Final wheel and shaft of a micro servo; 50,000 a year. Origin: deck top on the output axis, Z up. Millimetres.
- Pinion: 8 teeth, module 0.3, 20°, shift +0.4, centre X −5.7, Z 3.4 to 6.3.
- Ball bearing 5 × 8 × 2, Z 7.3 to 9.3.
- Bush, bore 1.1, Z −3.0 to 1.45: 37 N sideways; takes a 50 N push after 0.1 travel.
- Idling gear, bore 1.5, Z 1.45 to 3.45, top chamfer 0.2; never pinched.
- Sensor rotor, Z −5.3 to −3.5: bore 1.07 with a flat 0.28 off axis, driven without play.
- Stop faces in the housing, outside radius 4.0, from Z 6.2; room to radius 4.9, Z 7.3. They take 0.36 N m just past ±90° about +X.
- Horn: 21-tooth spline, Ø4.8, Z 10 to 14, M2.5 screw.
- 0.18 N m at stall.

One moulding in 42CrMo4 replaces a wheel, a shaft and a pressed stem, and no joint has to pass the 0.18 N m. It is hardened and tempered, then the journal and stem are ground.

The wheel has 30 teeth and a 2.4 mm face, inside the pinion's length. Its lug, 1.8 mm wide and 4.8 mm in radius, points away from the pinion, so it never reaches the mesh.

The journal is Ø5.004 mm for a press in the bearing, with a taper to start it. A Ø5.7 mm hub under the inner ring passes pulls to it.

Below the wheel the stem is Ø1.47 mm, with an R0.2 fillet where the bending moment is greatest. It steps to Ø1.07 mm at Z 1.55, and that shoulder lands on the bush after 0.1 mm, before the wheel touches the idling gear. The flat at the tip lies 0.3 mm off axis, 0.02 mm tight in the rotor.

The model, in CadQuery:

```python
"""Output gear. Origin on the axis under the wheel, 3.65 above the deck top.

HIGH_SEAM is the deck top; it and the other fixed heights count from the servo's bottom face."""

import cadquery as cq
from math import acos, cos, pi, radians, sin, tan

HIGH_SEAM = 18.3
TOWER_TOP = 28.3
SPLINE_TIP = 32.3
CLEAR = 0.1
DRILL_POINT = 140
MODULE, WHEEL_TEETH, SHIFT = 0.3, 30, -0.4
FACES = [0.8, 0.8, 1.1, 2.4]
BACKLASH = 0.015
GEAR_GAP = 0.25
THRUST_PLAY = 0.1
PIN_CHAMFER = 0.2
RUN_PLAY = 0.03
SHIM_T = 0.2
GEAR_CHAMFER = 0.1
WHEEL_Z = [HIGH_SEAM + SHIM_T + GEAR_GAP * k + sum(FACES[:k]) for k in range(4)]
WHEEL_ROOM_D = 10.0
SPLINE_D, SPLINE_CHAMFER = 4.8, 0.2
SPLINE_TEETH = 21
SPLINE_ROOT = 4.25
SPLINE_LAND = 0.2
HORN_SCREW = 2.5
HORN_PITCH = 0.45
HORN_THREAD = 4.5
HORN_HOLE = 5.5
LUG_R = 4.8
LUG_W = 1.8
HUB_D = 5.7
BEARING_BORE = 5.0
JOURNAL_D = BEARING_BORE + 0.004
JOURNAL_LEAD = 0.4
BEARING_Z = 25.6
LUG_TOP = BEARING_Z - CLEAR
STEM_BORE, STEM_R, BUSH_BORE, STEM_TIP, FLAT_AT, FLAT_L = 1.5, 0.2, 1.1, 12.8, 0.3, 2.5
STEM_D, PIVOT_D = STEM_BORE - RUN_PLAY, BUSH_BORE - RUN_PLAY
NECK_SEAT = 0.2
NECK_TOP = WHEEL_Z[1] + NECK_SEAT


def polar(r, angle):
    return r * cos(angle), r * sin(angle)


def point_length(d):
    return d / 2 / tan(radians(DRILL_POINT / 2))


def turned(points):
    """A solid turned about Z from the radius and height of its corners."""
    return cq.Workplane("XZ").polyline(points).close().revolve(360, (0, 0, 0), (0, 1, 0))


def gear_outline(module, teeth, shift):
    """Involute teeth of 20 degrees, the first on +X."""
    alpha = radians(20)
    base, tip = module * teeth / 2 * cos(alpha), module * (teeth + 2 + 2 * shift) / 2
    root = module * (teeth / 2 + shift - 1.25)
    middle = base + 0.4 * (tip - base)

    def half(r):
        at = acos(base / r)
        return (pi / 2 + 2 * shift * tan(alpha) - BACKLASH / module) / teeth + tan(alpha) - alpha - tan(at) + at

    step, foot = 2 * pi / teeth, half(base)
    outline = cq.Workplane("XY").moveTo(*polar(root, -foot))
    for a in (k * step for k in range(teeth)):
        outline = (
            outline.lineTo(*polar(base, a - foot))
            .threePointArc(polar(middle, a - half(middle)), polar(tip, a - half(tip)))
            .threePointArc(polar(tip, a), polar(tip, a + half(tip)))
            .threePointArc(polar(middle, a + half(middle)), polar(base, a + foot))
            .lineTo(*polar(root, a + foot))
            .threePointArc(polar(root, a + step / 2), polar(root, a + step - foot))
        )
    return outline.close()


def output_gear_head():
    """Wheel, stop lug, journal and spline."""
    base = WHEEL_Z[3]
    wheel = gear_outline(MODULE, WHEEL_TEETH, SHIFT).extrude(FACES[3])

    # The lug stands on the side that never meshes
    lug = (
        cq.Workplane("XY")
        .box(WHEEL_ROOM_D, LUG_W, LUG_TOP - base, centered=(False, True, False))
        .intersect(cq.Workplane("XY").circle(LUG_R).extrude(LUG_TOP - base))
    )

    # The journal ends in a taper that starts the bearing
    journal = turned([
        (0, 0),
        (HUB_D / 2, 0),
        (HUB_D / 2, BEARING_Z - base),
        (JOURNAL_D / 2, BEARING_Z - base),
        (JOURNAL_D / 2, TOWER_TOP - JOURNAL_LEAD - base),
        (SPLINE_D / 2 + RUN_PLAY, TOWER_TOP - base),
        (0, TOWER_TOP - base),
    ])

    step, land = 2 * pi / SPLINE_TEETH, SPLINE_LAND / SPLINE_D
    tooth = [(SPLINE_ROOT / 2, land - step / 2), (SPLINE_D / 2, -land), (SPLINE_D / 2, land), (SPLINE_ROOT / 2, step / 2 - land)]
    spline = (
        cq.Workplane("XY", origin=(0, 0, TOWER_TOP - base))
        .polyline([polar(r, k * step + a) for k in range(SPLINE_TEETH) for r, a in tooth])
        .close()
        .extrude(SPLINE_TIP - TOWER_TOP)
    )
    r, tip, c = SPLINE_D / 2, SPLINE_TIP - base, SPLINE_CHAMFER
    spline = spline.cut(turned([(r - c, tip), (r + c, tip), (r + c, tip - 2 * c)]))

    return wheel.union(lug).union(journal).union(spline)


def stem_profile():
    """Radius and height of the stem's corners, from its tip to the wheel. The shoulder meets the bush before anything else touches."""
    tip, shoulder = STEM_TIP - WHEEL_Z[3], NECK_TOP + THRUST_PLAY - WHEEL_Z[3]
    return [(PIVOT_D / 2 - PIN_CHAMFER, tip), (PIVOT_D / 2, tip + JOURNAL_LEAD), (PIVOT_D / 2, shoulder), (STEM_D / 2, shoulder), (STEM_D / 2, 0)]


def horn_hole():
    """The drilled and threaded hole for the horn screw, with its point and the chamfer at its mouth."""
    top, drill = SPLINE_TIP - WHEEL_Z[3], HORN_SCREW - HORN_PITCH
    return turned([
        (0, top),
        (HORN_SCREW / 2 + GEAR_CHAMFER, top),
        (HORN_SCREW / 2, top - GEAR_CHAMFER),
        (HORN_SCREW / 2, top - HORN_THREAD),
        (drill / 2, top - HORN_THREAD),
        (drill / 2, top - HORN_HOLE),
        (0, top - HORN_HOLE - point_length(drill)),
    ])


stem = turned([(0, 0), (0, STEM_TIP - WHEEL_Z[3]), *stem_profile()])
flat = (
    cq.Workplane("XY")
    .box(PIVOT_D, 2 * PIVOT_D, FLAT_L, centered=(False, True, False))
    .translate((FLAT_AT, 0, STEM_TIP - WHEEL_Z[3]))
)

result = (
    output_gear_head()
    .union(stem)
    .edges(cq.selectors.NearestToPointSelector((0, 0, 0)))
    .fillet(STEM_R)
    .cut(flat)
    .cut(horn_hole())
)
```
